Behind the front wall of a bench dispenser, one part has to brace the pump's motor mount and carry a sliding rotor guard. x is from the housing's middle, y from the wall's rear face, z from the bench.

- Wall: M3 screws at x -52, z 30 and 50.
- Floor, top at z 6.5: M3 screw at (-52, 106.5).
- Motor mount: its side face lies at x -44, with M4 threads at y 9.5 and 36.5, z 100. A hand on the pump can bring 8.7 N m, about the x direction.
- Guard rods: 134 mm long from the wall, at x -108 and -65, z 142.5, with M3 threads in their ends.
- Two M4 ball plungers, adjustable in depth, point left at y 29 and 129, z 142.5. They hold the guard in and out.
- Guard switch, on the left: M2 screws at y 15.3, z 129.25 and 138.75.
- Sensor wires cross near y 47, z 48.
- Dry, indoors. Yearly need: 500.

The main load is a moment about x, so the sheet stands in the y-z plane and takes it on edge. If this part bore all 8.7 N m, the mount's screws, 27 mm apart, would carry 8700 / 27 = 320 N each. On a 4 mm screw in 2 mm sheet that is 40 MPa.

It is laser-cut and bent from 2 mm DC01 steel, then zinc plated. Three flanges fold to the left: one for the wall, a foot for the floor, and a 25 mm high one at the back that reaches behind both guard rods. Clinched nuts in the first two let their screws enter from outside.

The ball plungers screw straight into the sheet. At 0.7 mm pitch they find barely three turns, so each needs a locknut. The switch's M2 screws get five turns and need none. The rear plunger's hole ends 1 mm from the back flange's bend, which would pull it oval, so it is left out of the laser-cut blank, then drilled and tapped after bending.

Below z 60 the sheet is cut away over 60 mm of its length, which lets the sensor wires through.

The part in OpenSCAD (millimetres):

```openscad
// Partition. Here the wall's rear face is at y = 5.5, not 0 as in the brief;
// x and z are the brief's.

$fn = 96;
eps = 0.01;

SHEET = 1.5;  // the housing's floor
PLATE = 2;    // the wall and this part
FLOOR_Z = 5;
WALL_Y = 3.5;  // the wall's front face
PARTITION_X = -44;
FLOOR_SCREWS = [[-135, 12.5], [135, 12.5], [-52, 112]];
PARTITION_SCREWS = [[-52, 30], [-52, 50]];
CLINCH_D = 4.2;  // seat of an M3 clinch nut or standoff
FLOOR_TOP = FLOOR_Z + SHEET;
AXIS_Z = 116;
MOUNT_L = 42;
MOUNT_SCREWS = [[-32.5, -16], [-5.5, -16]];
MOTOR_Y = WALL_Y + PLATE + MOUNT_L;
HOOD_X = -86.5;
HOOD_Z = 142.5;
HOOD_TRAVEL = 100;
ROD_X = [-21.5, 21.5];
SLIDER_L = 34;
LUG = 10;
ROD_Y = WALL_Y + PLATE;
ROD_L = HOOD_TRAVEL + SLIDER_L;
DETENT_Y = [for (y = [0, HOOD_TRAVEL]) ROD_Y + ROD_L - LUG / 2 - y];
SWITCH_Y = ROD_Y + SLIDER_L - LUG - 8.7;
SWITCH_Z = 134;
SWITCH_HOLES = [-4.75, 4.75];
PLUNGER_D = 4;
AFT = [-90, 0, 0];
RIGHT = [0, 90, 0];

outer = PARTITION_X + PLATE;
bend = 2 * PLATE;
top = HOOD_Z + 4.5;
front = ROD_Y;
rear = ROD_Y + ROD_L + PLATE;

// A hole through a plate whose outer face is at z = 0.
module hole(d) {
    translate([0, 0, -PLATE - eps])
        cylinder(d = d, h = PLATE + 2 * eps);
}

// A rectangle from the origin to [-a, b], rounded at the origin.
module rounded(a, b, r) {
    hull() {
        translate([-r, r]) circle(r);
        polygon([[-a, 0], [-r, 0], [0, r], [0, b], [-a, b]]);
    }
}

// The section of a sheet, t thick and bent to an inside radius of t;
// its outer corner is at the origin, its legs run a along -x and b along +y.
module bent(a, b, t) {
    difference() {
        rounded(a, b, 2 * t);
        translate([-t, t]) rounded(a, b, t);
    }
}

difference() {
    union() {
        translate([PARTITION_X, 0, 0])
            rotate([90, 0, 90])
                linear_extrude(PLATE)
                    polygon([
                        [front + bend, 22], [30, 22], [30, 60], [90, 60],
                        [90, FLOOR_TOP + bend], [rear - bend, FLOOR_TOP + bend],
                        [rear - bend, top], [SWITCH_Y - 3, top],
                        [SWITCH_Y - 3, 110], [front + bend, 110]
                    ]);

        // flange on the wall
        translate([outer, front, 22])
            linear_extrude(38)
                bent(16, 2 * bend, PLATE);

        // rear flange, which holds the rods
        translate([outer, rear, top - 25])
            linear_extrude(25)
                mirror([0, 1])
                    bent(outer - (HOOD_X + ROD_X[0] - 6), 2 * bend, PLATE);

        // foot
        translate([outer, 90 + 44, FLOOR_TOP])
            rotate([90, 0, 0])
                linear_extrude(44)
                    bent(16, 2 * bend, PLATE);
    }

    // clinch nuts
    translate([FLOOR_SCREWS[2][0], FLOOR_SCREWS[2][1], FLOOR_TOP + PLATE])
        hole(CLINCH_D);
    for (p = PARTITION_SCREWS)
        translate([p[0], ROD_Y + PLATE, p[1]]) rotate(AFT) hole(CLINCH_D);

    // motor mount
    for (p = MOUNT_SCREWS)
        translate([outer, MOTOR_Y + p[0], AXIS_Z + p[1]]) rotate(RIGHT) hole(4.5);

    // rods
    for (x = ROD_X)
        translate([HOOD_X + x, rear, HOOD_Z]) rotate(AFT) hole(3.4);

    // switch
    for (z = SWITCH_HOLES)
        translate([outer, SWITCH_Y, SWITCH_Z + z]) rotate(RIGHT) hole(2);

    // detent plungers
    for (y = DETENT_Y)
        translate([outer, y, HOOD_Z]) rotate(RIGHT) hole(PLUNGER_D);
}
```
